The fork of a robot's wrist turns on the forearm and holds the swinging hand between two legs. Drives pass through it to both legs.

Origin: wrist centre; x toward the forearm, y across.
- Forearm reducer at x 460: 165 mm spigot, twelve M10 on 124 mm, 12 mm dowel at radius 62.
- Shaft cartridge along x: 76 mm body, flange seat at x 410, nose at 281.
- Gear cartridges, 60 mm, flanges seated at 96: at x 331.6 toward +y; at 243.6 and 0 toward −y. Gears at x 215 to 374 run in oil.
- Hand reducer on +y: 150 mm body, flange seat at y 80, twelve M8 on 169 mm.
- Hand: 114 wide, swings ±125°. Two M10 buffers stop it, at x 180, z ±30, tilted 36°.
- Belt covers seat at y ±110, on eight M5 each. Under each, an M8 screw holds the belt's tension roller: at x 254.6, z −11.5 on +y; at x 166.6, z 11.5 on −y.
- Gauge pins, 9 mm, find the zero of both joints: one along x at z −107, through the rear face; one along y at x −58, through the −y leg.
- Load: 210 kg at x −230; 3.2 kN m of twist; up to 2.5 kN m from the hand reducer, all on the +y leg.
- Low mass matters; 100 a year.

Mass at the wrist loads every axis behind it, so I cast the fork in aluminium A356. Sand suits 100 a year, and two cores form the closed oil room in the neck, which no cutter reaches, and the gap between the legs, which would take long to mill.

Twist bends both legs. 3.2 kN m over legs 0.2 m apart is 16 kN on each. At the crotch, 182 mm back, a leg's wall of 14 × 163 mm sees 16 kN × 182 mm / 62,000 mm³ = 47 MPa, without counting the rib behind it. The hand reducer is bolted to the +y leg alone, and adds 2.5 kN m / 62,000 mm³ = 40 MPa there. Both at once are the hard case: 87 MPa. A356 yields at about that as cast, so the fork must be heat-treated to T6, which yields at 165 MPa.

Bosses on the legs come in to 60 mm from the middle. They carry the reducer and cartridge seats and leave the hand 3 mm each side. The buffers stand on slanted cast seats that are only tapped. The crotch is bevelled beside them, so that the hand keeps its room while it squeezes a buffer.

All cartridge and reducer seats are bored after casting and heat treatment, which warps the fork, from three sides, because the gears need their axes true to one another. Two threaded holes fill and drain the oil.

The model, in CadQuery:

```python
"""Wrist fork."""

import math
import cadquery as cq

X, Y, Z = cq.Vector(1, 0, 0), cq.Vector(0, 1, 0), cq.Vector(0, 0, 1)


def facing(way, x=0, y=0, z=0, along=None, lift=0):
    """The face through (x, y, z) that looks that way, moved out by the lift."""
    return cq.Plane(cq.Vector(x, y, z) + way * lift, along or (Y if abs(way.x) > 0.9 else X), way)


def polar(radius, angle):
    return radius * math.cos(math.radians(angle)), radius * math.sin(math.radians(angle))


def circle_of(count, diameter, first=0):
    return [polar(diameter / 2, first + 360 * k / count) for k in range(count)]


PITCH = {5: 0.8, 6: 1, 8: 1.25, 10: 1.5}
TAP_DRILL = {5: 4.2, 6: 5, 8: 6.8, 10: 8.5}
STOCK = 4  # on cast faces that are machined
FINE, PLUG_SEAT = 1.5, 24  # the pitch of fine threads, and the spot face under an M16 plug
DRAFT = math.tan(math.radians(2))
ARM_L = 1100


class ROLL:
    out, hub = 58, 165
    bolts = circle_of(12, 124, 15)
    dowel = [(62, 0)]
    zero = (107, 90)


class BEND:
    od, t, body = 186, 20, 150
    holes = circle_of(12, 169, 15)


OUTPUT_DOWEL = (12, 24)
RANGE = {5: (-125, 125)}
ZERO_D = 9
A4_SEAT_X = -582
BELT_PITCH = 8
WRIST_TEETH = 24
IDLER_TEETH = 22
FORK_ROWS = [(0, -104, 104, -117, 117, 5), (140, -100, 100, -118, 118, 5), (260, -97, 97, -118, 118, 4.5), (375, -95, 95, -118, 118, 4.2), (440, -95, 95, -97, 97, 2.1), (469, -95, 95, -95, 95, 2)]
HEAD_R, FORK_HALF, GAP_HALF, BOSS_HALF, BOSS_R, CROTCH = 125, 110, 96, 60, 104, 182
FORK_BACK_X = ARM_L + A4_SEAT_X - ROLL.out
NECK_ROOM, NECK_SECTION = (208, 372), (150, 156)


class NECK:
    """The cartridge that carries both driving bevel gears."""

    seat, d, flange = 410, 76, 98
    holes = circle_of(6, 88)


WRIST_BELT, BELT_TAKE_UP = {5: 856, 6: 680}, 0.8
CROSS_SHAFT_X = {axis: (length - BELT_TAKE_UP - WRIST_TEETH * BELT_PITCH) / 2 for axis, length in WRIST_BELT.items()}
A5_SEAT_Y = 100
A5_ZERO = [(-58, 0)]
FORK_PLUGS = [facing(way, 240, lift=94) for way in (Z, -Z)]  # fill and drain the oil bath
WRIST_STOP = (50, 35, 10, 14)


class A5_STOP:
    """The swing body's collar meets a buffer squarely, and can squeeze it up to the end angle."""

    touch, end = RANGE[5][1] + 1, RANGE[5][1] + 7.5
    lever, seat, flare, root = 130, 28, 12, 25


WRIST_STOPS = [
    cq.Plane(
        cq.Location((0, 0, 0), (0, 1, 0), -side * A5_STOP.touch)
        * cq.Location(facing(Z * side, -A5_STOP.lever, 0, -side * (BEND.od / 2 + WRIST_STOP[1])))
    )
    for side in (1, -1)
]


class CROTCH_BEVEL:
    """Gives the tool flange room for the buffers' stroke."""

    z, l, inside = 52, 75, 20


class QUILL:
    d, seat, flange = 60, 96, 96
    holes = circle_of(4, 80, 45)


PULLEY_R = {teeth: teeth * BELT_PITCH / (2 * math.pi) - 0.69 for teeth in (WRIST_TEETH, IDLER_TEETH)}


class TENSIONER:
    """An eccentric toothed roller inside each wrist belt takes up 0 to 3 mm of its length; drawn at half lift."""

    back, r, throw = 68, PULLEY_R[IDLER_TEETH], 9


TENSION_AT = {axis: (x - TENSIONER.back - TENSIONER.throw, PULLEY_R[WRIST_TEETH] + TENSIONER.throw - TENSIONER.r) for axis, x in CROSS_SHAFT_X.items()}
COVER_SCREWS = [polar(111, a) for a in (75, 150, 210, 285)] + [(x, s * z) for x, z in ((195, 61), (363, 50.5)) for s in (1, -1)]


def turned(profile, plane):
    """Revolves (radius, height) about the face's normal."""
    section = cq.Plane(plane.origin, plane.xDir, -plane.yDir)
    return cq.Workplane(section).polyline(profile).close().revolve(360, (0, 0), (0, 1))


def drill(plane, points, diameter, depth, above=0):
    return cq.Workplane(plane).workplane(offset=-depth).pushPoints(points).circle(diameter / 2).extrude(depth + above)


def bore(plane, diameter, depth, above=0):
    return drill(plane, [(0, 0)], diameter, depth, above)


def seat(plane, diameter, depth):
    """A bore with a lead-in."""
    return turned([(0, 0), (diameter / 2 + 0.8, 0), (diameter / 2, -0.8), (diameter / 2, -depth), (0, -depth)], plane)


def tap(plane, points, size, depth):
    """Blind threads, drilled three pitches deeper."""
    return drill(plane, points, size, depth).union(drill(plane, points, TAP_DRILL[size], depth + 3 * PITCH[size]))


def section_at(x, z0, z1, y0, y1, fullness):
    """A rounded outline across x whose halves lean in from the parting."""
    middle, half, edges = (z0 + z1) / 2, (z1 - z0) / 2, []
    for high in (y1, y0):
        lean, turns = DRAFT * abs(high) * min(fullness - 2, 1), [k * math.pi / 400 for k in range(401)]
        rise = [math.sin(t) ** (2 / fullness) if 0 < k < 400 else 0 for k, t in enumerate(turns)]
        fine = [cq.Vector(x, high * r, middle + (half - lean * r) * math.copysign(abs(math.cos(t)) ** (2 / fullness), math.cos(t))) for t, r in zip(turns, rise)]
        run = [0]
        for a, b in zip(fine, fine[1:]):
            run.append(run[-1] + (b - a).Length)
        points = [fine[0]]
        for k in range(1, 16):
            s = run[-1] * k / 16
            i = sum(r <= s for r in run) - 1
            points.append(fine[i] + (fine[i + 1] - fine[i]) * ((s - run[i]) / (run[i + 1] - run[i])))
        points.append(fine[-1])
        ways = [cq.Vector(0, way * high, -lean).normalized() * (run[-1] / 16) for way in (1, -1)]
        edges.append(cq.Edge.makeSpline(points, tangents=ways, parameters=list(range(17)), scale=False))
    return cq.Wire.assembleEdges(edges)


def row_at(rows, x):
    """The sizes at x, on curves that pass through the rows and never overshoot them."""
    rates = [[(v - u) / (b[0] - a[0]) for u, v in zip(a, b)] for a, b in zip(rows, rows[1:])]
    slopes = [rates[0], *([2 * p * q / (p + q) if p * q > 0 else 0 for p, q in zip(a, b)] for a, b in zip(rates, rates[1:])), rates[-1]]
    k = min(sum(r[0] <= x for r in rows), len(rows) - 1) - 1
    h = rows[k + 1][0] - rows[k][0]
    t = (x - rows[k][0]) / h
    return [(1 + 2 * t) * (1 - t) ** 2 * a + t * (1 - t) ** 2 * h * p + t * t * (3 - 2 * t) * b + t * t * (t - 1) * h * q for a, b, p, q in zip(rows[k], rows[k + 1], slopes[k], slopes[k + 1])]


def sculpted(rows, count=20):
    """The smooth solid through the rows."""
    start, end = rows[0][0], rows[-1][0]
    return cq.Solid.makeLoft([section_at(*row_at(rows, start + (end - start) * k / (count - 1))) for k in range(count)])


def plug_hole(face, depth):
    return bore(face, PLUG_SEAT, 0, 2 * STOCK).union(bore(face, 16, 16)).union(bore(face, 16 - FINE, depth))


FORK_QUILLS = [  # the first two each from its bevel pair's apex
    facing(Y, CROSS_SHAFT_X[5], lift=QUILL.seat),
    facing(-Y, CROSS_SHAFT_X[6], lift=QUILL.seat),
    facing(-Y, lift=QUILL.seat),
]


def fork_skin():
    side = FORK_HALF + 10
    head = turned([(0, -side), (HEAD_R - 4, -side), (HEAD_R, 0), (HEAD_R - 4, side), (0, side)], facing(Y, along=-X))
    # an ear for the zero pin
    ear = cq.Workplane(facing(Y, FORK_ROWS[-1][0] - 14, 0, 8 - ROLL.zero[0])).rect(26, 40).extrude(12, both=True, taper=3)
    return cq.Workplane(obj=sculpted(FORK_ROWS)).union(head).union(ear)


def fork_core():
    (front, back), (wide, high), bevel = NECK_ROOM, NECK_SECTION, CROTCH_BEVEL.inside
    core = cq.Workplane(facing(X, front)).rect(wide, high).extrude(back - front).edges("|X").fillet(30)
    for side in (-1, 1):
        corner = [(front, side * (high / 2 - bevel)), (front + bevel, side * high / 2), (front, side * high / 2)]
        core = core.cut(cq.Workplane("XZ").polyline(corner).close().extrude(wide / 2, both=True))
    return core


def fork_gap_print():
    reach, high, (run, rise) = CROTCH + 3, HEAD_R + 40, polar(CROTCH_BEVEL.l, 180 - A5_STOP.end)
    block = cq.Workplane(facing(Y)).rect(2 * reach, 2 * high).extrude(GAP_HALF, both=True, taper=2)
    for side in (1, -1):
        bevel = [
            (reach - run, side * (CROTCH_BEVEL.z - rise)),
            (reach + run, side * (CROTCH_BEVEL.z + rise)),
            (reach + run, side * high),
            (reach - run, side * high),
        ]
        block = block.union(cq.Workplane(facing(Y)).polyline(bevel).close().extrude(GAP_HALF, both=True, taper=2))
    return block


def fork_gap():
    """The core between the legs: it leaves a boss and a rib on each."""
    wide = A5_STOP.seat + A5_STOP.flare
    gap = fork_gap_print()
    for way in (Y, -Y):
        boss = turned([(0, BOSS_HALF), (BOSS_R, BOSS_HALF), (BOSS_R + 4, GAP_HALF), (0, GAP_HALF)], facing(way))
        boss = boss.edges(cq.selectors.RadiusNthSelector(0)).fillet(5)
        rib = cq.Workplane(facing(way, lift=BOSS_HALF + 6)).moveTo((CROTCH + 10) / 2, 0).rect(CROTCH + 10, 72).extrude(GAP_HALF)
        gap = gap.cut(boss).cut(rib)
    for pad in WRIST_STOPS:  # each seat stands on a boss, and has room round it for the buffer's bulge
        gap = gap.cut(turned([(0, 0), (A5_STOP.seat, 0), (wide, -A5_STOP.root), (0, -A5_STOP.root)], pad))
        gap = gap.union(turned([(0, 0), (A5_STOP.seat, 0), (wide, A5_STOP.flare), (0, A5_STOP.flare)], pad))
    return gap


fork = fork_skin().cut(fork_core()).cut(fork_gap())

for way, axis in ((Y, 5), (-Y, 6)):
    side = facing(way, lift=FORK_HALF)
    fork = (
        fork.cut(cq.Workplane(side).moveTo(160, 0).rect(600, 280).extrude(20))
        .cut(tap(side, COVER_SCREWS, 5, 9))
        .cut(tap(side, [TENSION_AT[axis]], 8, 18))
    )

for face in FORK_QUILLS:
    fork = (
        fork.cut(bore(face, QUILL.flange + 2, 0, 20))
        .cut(seat(face, QUILL.d, QUILL.seat - BOSS_HALF))
        .cut(tap(face, QUILL.holes, 6, 12))
    )

face_y = A5_SEAT_Y - BEND.t
face = facing(Y, y=face_y)
fork = (
    fork.cut(bore(face, BEND.od + 2, 0, 40))
    .cut(seat(face, BEND.body, face_y - BOSS_HALF))
    .cut(drill(face, BEND.holes, 8, face_y - BOSS_HALF))
)

back, rim, neck = facing(X, FORK_BACK_X), facing(X, FORK_BACK_X + 5), facing(X, NECK.seat)
fork = (
    fork.cut(bore(rim, 250, 0, 2 * STOCK))
    .cut(seat(rim, ROLL.hub, 5))
    .cut(tap(back, ROLL.bolts, 10, 27))
    .cut(drill(back, ROLL.dowel, OUTPUT_DOWEL[0], OUTPUT_DOWEL[1] / 2 + 1))
    .cut(bore(back, NECK.flange + 2, FORK_BACK_X - NECK.seat))
    .cut(seat(neck, NECK.d, NECK.seat - NECK_ROOM[1]))
    .cut(tap(neck, NECK.holes, 5, 12))
    .cut(drill(rim, [(0, -ROLL.zero[0])], ZERO_D, 24))
    .cut(drill(facing(-Y, y=-FORK_HALF), A5_ZERO, ZERO_D, FORK_HALF - BOSS_HALF))
)

for face in FORK_PLUGS:
    fork = fork.cut(plug_hole(face, 20))
for pad in WRIST_STOPS:
    fork = fork.cut(tap(pad, [(0, 0)], 10, 17))

result = fork
```
